Design the pinion that drives a microscope's slide carrier sideways over 70 mm. It sits on top of a vertical axle, just under the moving carrier. 20,000 are needed a year.

- Axle: steel, 3 mm, knurled where the pinion goes.
- Below: the flat top of the axle's bearing post. A spring washer holds the pinion down on it with 15 N, and it turns there.
- Above: the carrier passes 3.81 mm over the post's top.
- Rack: brass, module 0.5, 20° teeth of full thickness. Its pitch line runs 4.5 mm from the axle, and its teeth span 1.31 to 3.81 mm above the post.
- Around: a round pocket of 11 mm, open toward the rack. The pinion enters through it from below.
- A hard twist of the knob at the end stop puts 200 N mm on the axle.
- The mesh is greased, and works at 5 to 40 °C.

A pitch radius of 4.5 mm at module 0.5 means 18 teeth, just above the 17 or so at which 20° teeth start to be undercut. The outside is 10 mm, so the pinion passes the 11 mm pocket.

It is turned and reamed from brass bar, then hobbed on its bore, so the teeth run true to the axle. The 2.97 mm bore presses on the 3 mm knurl.

The rack's teeth are full, so the pinion's are thinned by 0.05 mm to give the mesh its backlash.

At 3.6 mm long it fills the height and leaves 0.2 mm under the carrier. That gives 2.29 mm of contact with the rack. At the stop a tooth carries 200 / 4.5 = 44 N, or 44 / (2.29 x 0.5 x 0.31) = 124 MPa at its root, and about a tenth more for the thinning. Drawn brass takes that.

The flat underside doubles as the thrust face on the post, so no collar is needed.

CAD program (build123d, mm):

```python
"""X pinion. The axle is the z axis, and the top of its bearing post is at z = 143.2."""

from math import acos, cos, degrees, pi, radians, sin, tan
from build123d import *

def tand(angle):
    return tan(radians(angle))


def polar(r, angle, *z):
    return (r * cos(radians(angle)), r * sin(radians(angle)), *z)


BACKLASH = 0.05
PRESS = 0.03  # the bore is this much smaller than the axle's 3 mm knurl
MODULE = 0.5
X_TEETH = 18
ADD = Mode.ADD
CUT = Mode.SUBTRACT


def outline(corners):
    """A sketch through corners (u, v) or (u, v, radius)."""
    clockwise = sum((b[0] - a[0]) * (b[1] + a[1]) for a, b in zip(corners, [*corners[1:], corners[0]])) > 0
    with BuildSketch() as sketch:
        Polygon(*[c[:2] for c in corners[::-1 if clockwise else 1]], align=None)
        for u, v, *r in corners:
            if r and r[0]:
                fillet(sketch.vertices().sort_by_distance((u, v, 0))[0], r[0])
    return sketch.face()


def pad(shape, start, end, draft=0, on=Plane.XY, mode=ADD, inset=0):
    """Extrudes corners or a face from start to end above a plane; it narrows by draft on the way."""
    face = shape if isinstance(shape, Face) else outline(shape)
    face = on.offset(start).location * (Face(face.outer_wire().offset_2d(-inset)) if inset else face)
    way = on.z_dir * (1 if end > start else -1)
    extrude(face if face.normal_at().dot(way) > 0 else -face, abs(end - start), taper=draft, mode=mode)


def section(profile, on):
    """Corners (diameter, z) or (diameter, z, radius), as a sketch beside the plane's normal."""
    return on.location * Plane.XZ.location * outline([(d / 2, *rest) for d, *rest in profile])


def boss(spots, d, start, end, draft=0, on=Plane.XY, mode=ADD):
    """Round bosses or cored holes of diameter d at start, which narrow by draft toward end."""
    pin = Solid.revolve(section([(0, start), (d, start), (d - 2 * abs(end - start) * tand(draft), end), (0, end)], Plane.XY), 360, Axis.Z)
    add([on.location * Pos(u, v) * pin for u, v in spots], mode=mode)


def gear(module, teeth, shift=0, phase=0):
    """The outline of an involute gear of 20 degrees, with a tooth at the angle phase."""
    r, pressure = module * teeth / 2, radians(20)
    base, root, tip = r * cos(pressure), r - module * (1.25 - shift), r + module * (1 + shift)
    foot, thick = max(base, root), module * (pi / 2 + 2 * shift * tan(pressure)) - BACKLASH

    def flank(radius, tooth, side):
        roll = acos(min(base / radius, 1))
        return polar(radius, phase + 360 * tooth / teeth + side * degrees(thick / 2 / r + tan(pressure) - pressure - tan(roll) + roll))

    edges = []
    for k in range(teeth):
        edges += [Edge.make_line(flank(tip, k, -1), flank(tip, k, 1)), Edge.make_line(flank(root, k, 1), flank(root, k + 1, -1))]
        for side in (-1, 1):
            edges.append(Edge.make_three_point_arc(*[flank(radius, k, side) for radius in (foot, (foot + tip) / 2, tip)]))
            if foot > root:
                edges.append(Edge.make_line(flank(root, k, side), flank(foot, k, side)))
    return Face(Wire(edges))


with BuildPart() as pinion:
    pad(gear(MODULE, X_TEETH), 143.2, 146.8)
    boss([(0, 0)], 3 - PRESS, 143, 147, mode=CUT)

result = pinion.part
```
